The operator's hands rest on a folded steel ledge along the front of a tabletop mask aligner. We need a facing that stiffens and finishes the ledge's upright front lip.

The lip is 2 mm sheet, 605 mm long and 32 mm high. Measured from its upper left corner, three M5 cap screws (heads 8.5 mm) hold the ledge to the machine at 110, 335 and 560 mm along, all 25 mm down. They pass through the facing as well, and tubes behind the lip take their clamping force.

A hand may push on the facing with 40 N anywhere along it, also at the ends. It works in a clean room at 20 to 25 °C. We build 30 machines a year, with one facing each.

The facing has to stiffen a thin lip between and beyond three screws, so a flat strip over the whole lip does the job: 605 x 32 mm.

- **Thickness.** At 3 mm it is (3/2)³ = 3.4 times as stiff as the lip's own 2 mm sheet. The worst push is at the left end, 110 mm from the nearest screw: 40 N x 110 mm = 4400 N mm. Beside the screw hole 26.5 mm of width is left, so the stress is 4400 / (26.5 x 3² / 6) = 111 MPa, even with no help from the lip. Mild steel yields from about 140 MPa. A 2 mm strip would see 249 MPa and depend on the lip.
- **Making.** DC01 sheet, laser-cut, rounded along its edges and then painted. It has no bends and needs no tool, which suits 30 a year.
- **Details.** The holes are 5.5 mm for the M5 screws. The corners are rounded to 2 mm because hands touch them. The laser leaves the long edges sharp just where the hands come over the ledge, so all edges of the outline, front and back, are rounded to 0.5 mm ahead of painting.

The part in build123d (millimetres):

```python
"""Sill strip. The lip's upper left corner is at x = -510, z = -10; its face is y = 0, and the strip lies in front of it, toward -y."""

from build123d import *

def grid(us, vs):
    return [(u, v) for u in us for v in vs]


def row(count, pitch, middle=0):
    return [middle + pitch * (k - (count - 1) / 2) for k in range(count)]


CLEARANCE = {3: 3.4, 4: 4.5, 5: 5.5, 6: 6.6, 8: 9}
COUNTERBORE = {3: 6, 4: 8, 5: 9.5, 6: 11, 8: 14}
SILL_X = (-510, 95)
SILL_FRONT = (-42, -10)
SILL_SCREWS = grid(row(3, 225, -175), (-35,))
STRIP_T = 3
ADD, CUT = Mode.ADD, Mode.SUBTRACT
ORIGIN = [Location()]
TURNS = {"+X": (0, 90, 0), "-X": (0, -90, 0), "+Y": (-90, 0, 0), "-Y": (90, 0, 0), "+Z": (0, 0, 0), "-Z": (180, 0, 0)}
FROM_BASE = (Align.CENTER, Align.CENTER, Align.MIN)


def on(side, level, spots=((0, 0),)):
    """Places on a face that looks to that side, their z pointing out; a spot gives the other two coordinates."""
    k = "XYZ".index(side[1])
    return [Location((*spot[:k], level, *spot[k:]), TURNS[side]) for spot in spots]


def block(xs, ys, zs, mode=ADD, r=0, along="Z", places=ORIGIN):
    """A block or pocket between limits, its edges along one axis rounded."""
    spans = (xs, ys, zs)
    box = Solid.make_box(*[abs(b - a) for a, b in spans], Plane(origin=[min(span) for span in spans]))
    if r:
        box = box.fillet(r, box.edges().filter_by({"X": Axis.X, "Y": Axis.Y, "Z": Axis.Z}[along]))
    add([place * box for place in places], mode=mode)


def boss(places, d, z0, z1, mode=ADD):
    with Locations(*[place * Pos(0, 0, z0) for place in places]):
        Cylinder(d / 2, z1 - z0, align=FROM_BASE, mode=mode)


def drill(places, d, depth):
    boss(places, d, -depth, 0, CUT)


def clear(places, d, depth, sink=0):
    """Clearance holes for screws, counterbored by sink."""
    drill(places, CLEARANCE[d], depth)
    if sink:
        drill(places, COUNTERBORE[d], sink)


with BuildPart() as part:
    block(SILL_X, (-STRIP_T, 0), SILL_FRONT, r=2, along="Y")
    fillet(part.edges().group_by(Axis.Y)[0] + part.edges().group_by(Axis.Y)[-1], 0.5)  # hands rest on the outline's edges
    clear(on("-Y", -STRIP_T, SILL_SCREWS), 5, STRIP_T)

result = part.part
```
